The debris basket of a pool robot needs a lid that the owner lifts off by hand, with wet fingers and no catches to undo.

Datum: x back from the wheel axis, y from the middle, z up, mm. The basket's rim is at z 195, from x 20 to 159 and 176 wide, with a 2 mm wall and corners of 54 radius in front and 10 behind. The basket's carrying bail lies folded on the lid at z 197, between x 145 and 157. It swings up about a cross axis at x 85, z 190, and its bar comes no closer to that axis than 60 mm. Its two pins, 3 mm thick, lie on that axis and reach 4 mm into the basket, one through each side wall; their tops are at z 191.5. Over x 110 the closed hood's inside face is at z 237.

When the robot climbs or is tipped, up to 1 kg of wet debris leans on the lid. Chlorinated water. 20,000 a year.

With no catches allowed, the lid lies loose and the closed hood keeps it down. A grip stands up at x 110 and ends at z 236, 1 mm under the hood, so the 10 N of debris can lift the lid only 1 mm there. If it tips about its rear edge, its front rises 139 / 49 = 2.8 mm.

The grip is 24 x 13 mm at its foot and 39 mm high, enough for wet fingers. Its top corner lies 58 mm from the bail's axis, so the bail swings over it. It is hollow from below with 1.8 mm walls; a solid one would sink and cool slowly.

The plate is 2 mm thick, which fills the space between rim and bail, and follows the rim's outline. A rib 1.6 mm thick reaches 3 mm into the basket with 0.5 mm of play, so the lid can't slide off. It ends at z 192, 0.5 mm above the bail's pins, so it can't be deeper there.

Polypropylene shrugs off chlorine and is cheap. A two-plate mould makes it.

The part in CadQuery (millimetres):

```python
"""Basket lid. It lies in the basket's mouth and lifts off by its grip. The shut hood holds lid and basket down by that grip."""

import cadquery as cq

BASKET_X = (20, 159)
BASKET_W = 176
BASKET_R = (54, 10)
BASKET_TOP = 195
BASKET_WALL = 2
BASKET_GRIP = (110, 236)


def oblong(length, width, radius):
    return cq.Sketch().rect(length, width).vertices().fillet(radius).reset()


def prism(sketch, z0, z1, draft=0.0, x=0):
    """A sketch raised from z0 to z1; it narrows on the way by the draft."""
    return cq.Workplane("XY", origin=(x, 0, z0)).placeSketch(sketch).extrude(z1 - z0, taper=draft)


def basket_plan(grow):
    x0, x1, half = BASKET_X[0] - grow, BASKET_X[1] + grow, BASKET_W / 2 + grow
    return (
        cq.Sketch()
        .push([((x0 + x1) / 2, 0)])
        .rect(x1 - x0, 2 * half)
        .reset()
        .vertices("<X")
        .fillet(BASKET_R[0] + grow)
        .reset()
        .vertices(">X")
        .fillet(BASKET_R[1] + grow)
        .reset()
    )


top, (x, z) = BASKET_TOP + BASKET_WALL, BASKET_GRIP

lip = prism(basket_plan(-BASKET_WALL - 0.5), BASKET_TOP - 3, top - 1).cut(
    prism(basket_plan(-BASKET_WALL - 2.1), BASKET_TOP - 4, top)
)

result = (
    prism(basket_plan(0), BASKET_TOP, top)
    .union(lip)
    .union(prism(oblong(24, 13, 5), top - 1, z, 1.5, x))
    .cut(prism(oblong(20.4, 9.4, 3.2), BASKET_TOP - 1, z - 1.8, 1.5, x))
)
```
